A wall-mounted panelboard, 450 mm wide and 1000 high, needs a door over its breakers. Take x from the box's middle, z from its underside, and depths forward from its rim.

- The shut door's edge stands 3 mm off the rim. Breaker handles reach 18 mm forward. Gap and door together may take 45 mm.
- Hinge pins: x -218.5, 12.5 mm forward, z 87, 500 and 913. Their fixed leaves are 35 mm high and stand between x -223 and -204. Swing: 170° or more.
- Lock: body 21 x 92 mm, centred at x 158.5, z 498, with M4 screws 106 mm apart.
- Lock keeper: a plate from x 203.5 to 205.5, 15 mm forward.
- Edging with a 1.5 mm back lies flush on the hinge-side edge, z 165 to 315.
- Tug on the locked free edge: 80 N.
- 7 kg at most without fittings; 400 a year.

I make the door as a shallow pan of 1.5 mm DC01, laser cut, folded and powder coated. It weighs about 0.505 m² x 0.0015 x 7850 = 5.9 kg; 2 mm sheet would give 7.9 kg and break the limit.

- **Depth.** Flanges 20 mm deep put the skin's inner face 21.5 mm in front of the rim. Handles still clear it by over 1.5 mm with the free edge pressed onto the rim.
- **Free edge.** A 9 mm return lip stiffens it against the tug, which remains to be tested. The lip ends 10.5 mm short of the keeper.
- **Hinge edge.** It has no lip. Three notches in the flange, 38 mm high and 10 mm deep, let it swing past the leaves instead of prising them off.
- **Edging.** A notch 1.5 mm deep sinks its back flush and keeps the 3 mm gap.
- **Lock.** The opening is 22 x 93 mm, 0.5 mm clear all round.

The part in build123d (millimetres):

```python
"""Door. A pan with a return lip on its free edge; the end flanges cover the side flanges.

The origin is the middle of the skin's outer face, which is the brief's x 0, z 500, 23 mm forward of the rim.
Here x runs as in the brief, y runs down the door and z runs back toward the rim.
"""

from build123d import *

SHEET = 1.5
BEND = 2 * SHEET  # outside radius
SEAM = 0.2
CLEAR = {4: 4.5, 5: 5.5, 6: 6.6, 8: 9, 10: 11}  # clearance holes by thread
WIDTH = 450
HEIGHT = 1000
MID = HEIGHT / 2
DOOR_HEIGHT = 996
DOOR_DEPTH = 20
DOOR_LIP = 9
HINGE_PITCH = 413
LEAF_HEIGHT = 35
LEAF_NOTCH = (LEAF_HEIGHT + 3, 10)  # lets the door's flange pass the leaves, which it would otherwise prise off
LOCK_X, LOCK_Z = 158.5, 528  # its spindle
LOCK_WIDTH = 21
LOCK_LENGTH = 92
LOCK_DROP = 30
LOCK_SCREW_PITCH = 106
EDGING_Z = 240
EDGING_LENGTH = 150
EDGING_CROWN = 1.5
SIDES = (-1, 1)
HINGE_ZS = [MID + k * HINGE_PITCH for k in (-1, 0, 1)]
UP = (Align.CENTER, Align.CENTER, Align.MIN)
DOWN = (Align.CENTER, Align.CENTER, Align.MAX)


def mirrored(points):
    """The right half of an outline, completed by its left half."""
    return [(-x, y) for x, y in reversed(points)] + points


def folded(line, thick, grow=0, radius=None):
    """The section of a strip folded along its middle line, which has this radius; grow adds a skin to both faces."""
    spots = [Vector(p) for p in line]
    ways = [(b - a).normalized() for a, b in zip(spots, spots[1:])]
    pairs = list(zip(ways[:1] + ways, ways + ways[-1:]))
    half = thick / 2 + grow
    mitres = [Vector(0, 0, 1).cross(a + b) * (half / (1 + a.dot(b))) for a, b in pairs]
    with BuildSketch() as section:
        Polygon(*[p - m for p, m in zip(spots, mitres)], *[p + m for p, m in zip(spots, mitres)][::-1], align=None)
        for spot, mitre, (a, b) in list(zip(spots, mitres, pairs))[1:-1]:
            inward = mitre if a.cross(b).Z > 0 else -mitre
            for side in SIDES:
                fillet(section.vertices().sort_by_distance(spot + inward * side)[0], (radius or 1.5 * thick) - side * half)
    return section.sketch


mid = SHEET / 2
side, end, lip = WIDTH / 2 - mid, DOOR_HEIGHT / 2 - mid, DOOR_DEPTH - mid
with BuildPart() as door:
    across = folded([(-side, DOOR_DEPTH), (-side, mid), (side, mid), (side, lip), (WIDTH / 2 - DOOR_LIP, lip)], SHEET)
    extrude(Plane.XZ * across, DOOR_HEIGHT / 2 - SHEET - SEAM, both=True)
    with GridLocations(0, DOOR_HEIGHT - BEND, 1, 2):  # leaves open corner reliefs
        Box(WIDTH, BEND, BEND, align=UP, mode=Mode.SUBTRACT)
    extrude(Plane.YZ * folded(mirrored([(end, mid), (end, DOOR_DEPTH)]), SHEET), WIDTH / 2 - BEND, both=True)
    with Locations((0, 0, BEND)), GridLocations(0, 2 * end, 1, 2):
        Box(WIDTH, SHEET, DOOR_DEPTH - BEND, align=UP)
    with Locations((-side, 0, DOOR_DEPTH)), GridLocations(0, HINGE_PITCH, 1, len(HINGE_ZS)):
        Box(SHEET, *LEAF_NOTCH, align=DOWN, mode=Mode.SUBTRACT)
    with Locations((-side, MID - EDGING_Z, DOOR_DEPTH)):
        Box(SHEET, EDGING_LENGTH + 2 * SEAM, EDGING_CROWN, align=DOWN, mode=Mode.SUBTRACT)
    with BuildSketch(), Locations((LOCK_X, MID - LOCK_Z + LOCK_DROP)):
        RectangleRounded(LOCK_WIDTH + 1, LOCK_LENGTH + 1, 1)
        with GridLocations(0, LOCK_SCREW_PITCH, 1, 2):
            Circle(CLEAR[4] / 2)
    extrude(amount=SHEET, mode=Mode.SUBTRACT)

result = door.part
```
